Needed: 20,000 seals a year for the filler cap of a kerosene lantern's tank. The seal lies against the cap's flat floor, in a relief 20.4 mm across and 2 mm high, behind an M20x1 thread with a minor diameter of 18.9 mm. It must go in through that thread by hand and stay there when the cap is off. The neck's rim, a flat ring from 15 to 18.6 mm diameter, presses on it as the cap is turned hand tight. A 4.2 mm hole in the middle of the floor leads to the pressure gauge and must stay open. The seal sees kerosene, its vapour and air at 3 bar, 6 bar at proof.

A flat washer does this, and die cutting from sheet is the cheapest way to make one. Nitrile rubber stands kerosene and bends enough to pass the thread.

The outside is 20 mm: 0.2 mm a side free in the relief, but 1.1 mm larger than the thread's minor diameter, so it can't drop out. The 12 mm bore lies 1.5 mm inside the neck's bore all round. The rim therefore always lands on full rubber, even with the washer off centre, and the gauge's hole stays well clear.

At 1.5 mm thick it leaves 0.5 mm of the relief for the rim to enter. I count on a squeeze of 0.25 mm, a sixth of the thickness, which seals without crushing the rubber each time the cap is closed.

The part in CadQuery (millimetres):

```python
"""Filler gasket. Z starts at the cap's mouth and runs inward; the upper face lies on the cap's floor, at 7."""

import cadquery as cq

M20 = (20, 1)
FILLER_FLOOR = 7
GASKET_T = 1.5
GASKET_BORE = 12

outer = M20[0]
inner = GASKET_BORE
z0 = FILLER_FLOOR - GASKET_T

result = (
    cq.Workplane("XY", origin=(0, 0, z0))
    .circle(outer / 2)
    .circle(inner / 2)
    .extrude(GASKET_T)
)
```
